A hypoid pinion's two 30202 taper bearings (35 mm outside) need a carrier that can be taken out of the gear housing as one unit. Depths are from the housing's end face: the front bearing's inner ring starts 14.5 mm inside, and a gear wheel seats against the rear one 18 mm outside. The housing has a 42 mm bore and four M5 threads on a 52 mm circle, at ±70° and ±135° from the direction of a neighbouring shaft. That shaft is 45 mm away, and its bearing's bore, 41 mm at the mouth, must stay open. A selected shim, nominally 1 mm, goes under the carrier. The teeth's driving force puts about 700 N on the front bearing, in oil. 2,000 a year.

The given positions leave 32.5 mm over the two bearings. Each takes 11.75 mm, so a 9 mm shoulder separates their outer rings. With those rings backed against the shoulder, the bearings' load lines spread outward and steady the overhung pinion.

I turn the carrier from C45 bar. Its 41.98 mm spigot and both 34.98 mm seats are ground in one holding, so the pinion runs true to the housing. The wall round each bearing is 3.5 mm. A 29 mm way through the shoulder lets oil pass.

The 62 mm flange is 5 mm thick and clamps the shim. Left round, it would cover 6.5 mm of the neighbouring bore's mouth. A flat 24 mm from the axis clears that mouth by 0.5 mm, so the other bearing can come out with this carrier in place.

The part in build123d (millimetres):

```python
"""Pinion cartridge.

z = 0 is the flange's face on the shim, 1 mm outside the housing's end face; +z points out of the housing, +x to the neighbouring shaft.
END_X, CONE_X, CUP_X and CARTRIDGE_X count outward along the same axis, from a point 57 mm inside the end face.
"""

import math
from build123d import *

CLEAR = {5: 5.5, 6: 6.6, 8: 9}
LEAD = 0.5  # lead-in on seats and shaft ends
NOSE_ANGLE = 25  # where a shaft's end opens a seal's lip, DIN 3760
END_X = 57
TAPER = (15, 35, 11.75)
TAPER_CUP = 10
SNUG = 0.02
UNDERCUT_W, UNDERCUT = 2, 0.25  # where a ground seat meets its shoulder
SHIM_T = 1
CONE_X, CUP_GAP = 42.5, 9  # the front cone's back, and the shoulder between the cups
CARTRIDGE_D, CARTRIDGE_WAY_D, CARTRIDGE_PLAY = 42, 29, 0.02
CARTRIDGE_FLANGE_D, CARTRIDGE_T, CARTRIDGE_FLAT = 62, 5, 24  # the flat clears the neighbouring bearing's bore
CARTRIDGE_PCD = 52
CARTRIDGE_ANGLES = (70, 135)
CARTRIDGE_X = END_X + SHIM_T
CUP_X = (CONE_X + TAPER[2], CONE_X + TAPER[2] + CUP_GAP)  # the cups' backs
ON_FLOOR = (Align.CENTER, Align.CENTER, Align.MIN)


def tan(degrees):
    return math.tan(math.radians(degrees))


def polar(r, degrees):
    return r * math.cos(math.radians(degrees)), r * math.sin(math.radians(degrees))


def turned(*profile):
    """The solid of a half section (radius, z)."""
    with BuildPart() as solid:
        with BuildSketch(Plane.XZ):
            Polygon(*profile, align=None)
        revolve(axis=Axis.Z)
    return solid.part


def ring(bore, outside, width, edge=0):
    with BuildPart() as part:
        Cylinder(outside / 2, width, align=ON_FLOOR)
        Hole(bore / 2)
        if edge:
            chamfer(part.edges().filter_by(GeomType.CIRCLE), edge)
    return part.part


def stepped_bore(*steps, lead=LEAD):
    """Cutter for a bore below z = 0 through (diameter, depth) steps, with a lead-in."""
    profile, top = [(0, 0), (steps[0][0] / 2 + lead, 0)], lead
    for d, deep in steps:
        profile += [(d / 2, -top), (d / 2, -deep)]
        top = deep
    return turned(*profile, (0, -top))


CARTRIDGE_SCREWS = [polar(CARTRIDGE_PCD / 2, way * angle) for angle in CARTRIDGE_ANGLES for way in (1, -1)]
CUP_SEAT_D, CUP_Z = TAPER[1] - SNUG, [x - CARTRIDGE_X for x in CUP_X]
CARTRIDGE_Z = (CUP_Z[0] - TAPER_CUP, CUP_Z[1] + TAPER_CUP)
CARTRIDGE_STEPS = ((CARTRIDGE_D - CARTRIDGE_PLAY, 0), (CARTRIDGE_FLANGE_D, CARTRIDGE_T), (CARTRIDGE_D, CARTRIDGE_Z[1]))
CARTRIDGE_GROOVES = ((CARTRIDGE_D - 2 * UNDERCUT, -UNDERCUT_W, UNDERCUT_W),)


def shaft_outline(start, steps, noses=(0, 0)):
    """(radius, z) along a stepped shaft, with a lead-in on each outer corner, or a long nose on an end that enters a seal."""
    radii, points = [0, *(d / 2 for d, _ in steps), 0], []
    for before, after, z in zip(radii, radii[1:], [start, *(z for _, z in steps)]):
        step = abs(after - before)
        if step < 2.5 * LEAD:  # a low step is all lead-in
            points += [(before, z), (after, z + step)] if after > before else [(before, z - step), (after, z)]
        else:
            points += [(before, z), (after - LEAD, z), (after, z + LEAD)] if after > before else [(before, z - LEAD), (before - LEAD, z), (after, z)]
    for way, nose, r, z in zip((1, -1), noses, (radii[1], radii[-2]), (start, steps[-1][1])):
        if nose:
            face = 1 if way > 0 else -2
            points[face], points[face + way] = (r - nose, z), (r, z + way * nose / tan(NOSE_ANGLE))
    return points


def groove_cutters(grooves):
    return [Pos(0, 0, z) * ring(d, d + 4, wide) for d, z, wide in grooves]


grooves = groove_cutters(CARTRIDGE_GROOVES)
with BuildPart() as cartridge:
    add(turned(*shaft_outline(CARTRIDGE_Z[0], CARTRIDGE_STEPS)))
    add(grooves, mode=Mode.SUBTRACT)
    Hole(CARTRIDGE_WAY_D / 2)
    with Locations(-Plane.XY.offset(CARTRIDGE_Z[0]), Plane.XY.offset(CARTRIDGE_Z[1])):
        add(stepped_bore((CUP_SEAT_D, TAPER_CUP)), mode=Mode.SUBTRACT)
    with Locations(*CARTRIDGE_SCREWS):
        Hole(CLEAR[5] / 2)
    split(bisect_by=Plane.YZ.offset(CARTRIDGE_FLAT), keep=Keep.BOTTOM)

result = cartridge.part
```
